Design the end closure of a sheet-metal axle housing on a field robot. It keeps mud and leaves out of the steering gear and must not snag the crop. Measure y outboard from the machine's centreline, x from the axle's middle, and depth down from the housing's top face.
- The housing's two side walls have inner faces at x ±203.5, end at y 740 and reach 100 mm deep.
- M4 screws come through each wall at y 722, at depths of 22 and 78 mm. Nobody can hold a nut inside.
- The 1.5 mm top skin runs out over this part. Its edge is an arc of radius 511.5 mm that peaks at y 784.
- A floor plate lies inside at a depth of 90 mm. Its edge has a radius of 508.5 mm about the same centre.
- Loads are light: leaves, clods and a hand.
- 40 a year are needed.

The top skin already sets a convex outline, so the cap is a single strip of sheet rolled to match it: 510 mm inside, 511.5 mm outside. That leaves 1.5 mm to the floor plate's edge. Light loads allow 1.52 mm 5052-H32, laser cut, bent, brushed and painted.

At both ends the strip folds back into a flange that slides inside the housing's wall. The flanges run back to y 708, so the screws at y 722 sit 14 mm from the free edge. Each flange has two 5.4 mm holes for M4 clinch nuts, which need no hand inside.

The strip is 97 mm high. Its lower edge is level with the side walls, and its upper edge stays 1.5 mm under the top skin, so coating and bending errors don't lift the lid. The rolled face gives leaves little to catch on.

CAD program (build123d, mm):

```python
"""Axle cap. z runs up from the ground; the housing's top face lies at AXLE_TOP, z 767.95."""

import math
from build123d import *

SHEET = 1.52
PLATE_T = 9.53
REAR_TOP = 656
HEAD_GAP = 12
HEAD_FACE = HEAD_GAP + PLATE_T
BEAM_H = 88.9
AXLE_FLOOR = REAR_TOP + HEAD_FACE
AXLE_TOP = AXLE_FLOOR + BEAM_H + SHEET
AXLE_L, AXLE_HALF, AXLE_H, CAP_PEAK, CAP_R = 410, 740, 100, 84, 510
CAP_SCREWS = [(AXLE_HALF - 18, AXLE_TOP - drop) for drop in (22, 78)]
Z = Vector(0, 0, 1)
CUT = Mode.SUBTRACT
BASE = (Align.CENTER, Align.CENTER, Align.MIN)


def at_x(x):
    """Sketch in (y, z), growing toward +x."""
    return Plane.YZ.offset(x)


def at_z(z):
    """Sketch in (x, y), growing toward +z."""
    return Plane.XY.offset(z)


def bosses(plane, points, d, height, mode=Mode.ADD):
    with Locations(*[plane.location * Pos(*p, min(height, 0)) for p in points]):
        Cylinder(d / 2, abs(height), align=BASE, mode=mode)


def holes(plane, points, d, depth):
    bosses(plane, points, d, depth, CUT)


def folded(plane, points, t, rolled=None):
    """Section of a bent sheet. points: the corners of one face, metal to their left; rolled: corner -> inside radius."""
    points = [Vector(*p) for p in points]
    ways = [(b - a).normalized() for a, b in zip(points, points[1:])]
    lefts = [Vector(-w.Y, w.X) for w in ways]
    with BuildSketch(plane) as sketch:
        with BuildLine():
            for depth in (0, t):
                last = points[0] + lefts[0] * depth
                for k in range(1, len(ways)):
                    turn = math.atan2(ways[k - 1].cross(ways[k]).Z, ways[k - 1].dot(ways[k]))
                    inside = (rolled or {}).get(k, t)
                    r = inside + t if turn > 0 else -inside
                    centre = points[k] - ways[k - 1] * r * math.tan(turn / 2) + lefts[k - 1] * r
                    arc = [centre - n * (r - depth) for n in (lefts[k - 1], (lefts[k - 1] + lefts[k]).normalized(), lefts[k])]
                    Line(last, arc[0])
                    ThreePointArc(*arc)
                    last = arc[2]
                Line(last, points[-1] + lefts[-1] * depth)
            for k in (0, -1):
                Line(points[k], points[k] + lefts[k] * t)
        make_face()
    return sketch.sketch


CAP_HALF = AXLE_L / 2 - SHEET

edge = AXLE_HALF + 2
with BuildPart() as part:
    section = [(CAP_HALF, edge - 34), (CAP_HALF, edge), (0, AXLE_HALF + CAP_PEAK), (-CAP_HALF, edge), (-CAP_HALF, edge - 34)]
    extrude(folded(at_z(AXLE_TOP - AXLE_H), section, SHEET, {2: CAP_R}), AXLE_H - 2 * SHEET, dir=Z)
    holes(at_x(-AXLE_L / 2), CAP_SCREWS, 5.4, AXLE_L)  # M4 clinch nuts

result = part.part
```
